This piece joins a steering column to the hinge of a carrier's tiller, outdoors, 20 a year; from the hinge pin's axis, the 42 mm column stands 245 mm forward and ends 50 mm up, and a gas spring of 400 N needs an 8 mm cross dowel 212.5 mm forward and 26.8 mm down. The tiller is 71 mm wide over its bushes, turns on a 12 mm pin and has a 70 by 40 mm stem; it needs a stop when upright, at the stem's front face 20 mm forward, and another at 80° down, where two noses rise 45 mm forward and 41 mm up, while an M8 switch looks at it from one side, 25 mm forward and 34 mm down. The grips take 400 N at 407 mm from the pin, and the whole swings 90° each way past a fixed cover 53 mm ahead of the column's axis. A separate 6 mm web, 72 by 56 mm, gives the column its second hold: it sits round the column between this piece's legs, 39 to 45 mm down, and is welded to both.

One channel can hold the column, carry both pivots and form both stops, so I bend it from 4 mm S235: 80 mm wide, 90 mm high and 293 mm long, open below.

- **Width.** The inside is 72 mm, which leaves the tiller 1 mm of end play for the scatter of bending. The pin holes are reamed in line afterwards.
- **Stops.** The back is cut away from 20 mm forward of the pin, and that edge stops the upright stem. The back's underside, 41 mm up, stops the noses.
- **Strength.** With the tiller down, 400 N gives about 245 N m at the dowel holes, under 20 MPa. The noses lever the pin to about 4 kN, or 41 MPa on the two 4 mm legs. At the column's axis the moment is about 258 N m; the back and the web, 85 mm apart, take it as a pair of 3 kN forces, so the yoke must not be used without the web.
- **Tail.** It ends 28 mm ahead of the column's axis. Its corners swing at 49 mm and clear the cover by 4 mm.

The dowel holes are 7.98 mm, for a press fit.

The model, in FreeCAD:

```python
"""Tiller yoke."""

import math
import FreeCAD as App
import Part
from FreeCAD import Vector

STEER_Y = 370
COLUMN_D = 42
PIVOT_Y = 615
TILLER_RANGE = 80
YOKE_W, YOKE_T, YOKE_TOP, YOKE_BELOW, YOKE_TAIL, YOKE_NOSE = 80, 4, 45, 45, 28, 20  # about the pivot
STEM = (70, 40)
PIN_D = 12
LEVER_R = 35
LEVER_Y, LEVER_Z = LEVER_R * math.sin(math.radians(TILLER_RANGE / 2)), -LEVER_R * math.cos(math.radians(TILLER_RANGE / 2))
GAS_L = 235
DOWEL_HOLE = 7.98
TILLER_SENSOR_AT = (-25, -34)
SENSOR = (8, 36)
DOWN = Vector(0, 0, -1)
ALONG_X = Vector(1, 0, 0)


def outline(points, x):
    corners = [Vector(x, y, z) for y, z in points]
    return Part.Face(Part.makePolygon(corners + corners[:1]))


def channel(width, height, t, r, plane):
    """A U with its back on the plane's x axis and its legs toward +y; outside sizes."""
    outer = width / 2
    inner = outer - t
    bend = r + t
    flat = outer - bend
    diagonal = math.sqrt(0.5)

    def line(a, b):
        return Part.LineSegment(Vector(*a), Vector(*b)).toShape()

    def arc(a, b, side, radius):
        middle = Vector(side * (flat + radius * diagonal), bend - radius * diagonal, 0)
        return Part.Arc(Vector(*a), middle, Vector(*b)).toShape()

    section = Part.Face(Part.Wire([
        line((-outer, height, 0), (-outer, bend, 0)),
        arc((-outer, bend, 0), (-flat, 0, 0), -1, bend),
        line((-flat, 0, 0), (flat, 0, 0)),
        arc((flat, 0, 0), (outer, bend, 0), 1, bend),
        line((outer, bend, 0), (outer, height, 0)),
        line((outer, height, 0), (inner, height, 0)),
        line((inner, height, 0), (inner, bend, 0)),
        arc((inner, bend, 0), (flat, t, 0), 1, r),
        line((flat, t, 0), (-flat, t, 0)),
        arc((-flat, t, 0), (-inner, bend, 0), -1, r),
        line((-inner, bend, 0), (-inner, height, 0)),
        line((-inner, height, 0), (-outer, height, 0)),
    ]))
    section.Placement = plane
    return section


column, side = STEER_Y - PIVOT_Y, YOKE_W / 2
plane = App.Placement(Vector(0, column - YOKE_TAIL, YOKE_TOP), App.Rotation(Vector(1, 0, 0), -90))
section = channel(YOKE_W, YOKE_TOP + YOKE_BELOW, YOKE_T, YOKE_T, plane)
yoke = section.extrude(Vector(0, YOKE_TAIL - column + YOKE_NOSE, 0))

stem, low = -STEM[1] / 2, YOKE_TOP - 4 * YOKE_T
across = ALONG_X * YOKE_W
yoke = yoke.cut(outline([(stem, YOKE_TOP), (stem, low), (YOKE_NOSE - 14, low), (YOKE_NOSE, low - 14), (YOKE_NOSE, YOKE_TOP)], -side).extrude(across))
yoke = yoke.cut(outline([(YOKE_NOSE, -12), (-8, -YOKE_BELOW), (YOKE_NOSE, -YOKE_BELOW)], -side).extrude(across))

yoke = yoke.cut(Part.makeCylinder((COLUMN_D + 0.4) / 2, YOKE_T, Vector(0, column, YOKE_TOP), DOWN))
yoke = yoke.cut(Part.makeCylinder((PIN_D + 0.1) / 2, YOKE_W, Vector(-side, 0, 0), ALONG_X))
yoke = yoke.cut(Part.makeCylinder(DOWEL_HOLE / 2, YOKE_W, Vector(-side, LEVER_Y - GAS_L, LEVER_Z), ALONG_X))
yoke = yoke.cut(Part.makeCylinder(SENSOR[0] / 2, YOKE_T, Vector(side - YOKE_T, *TILLER_SENSOR_AT), ALONG_X))

result = yoke.removeSplitter()
Part.show(result)
```
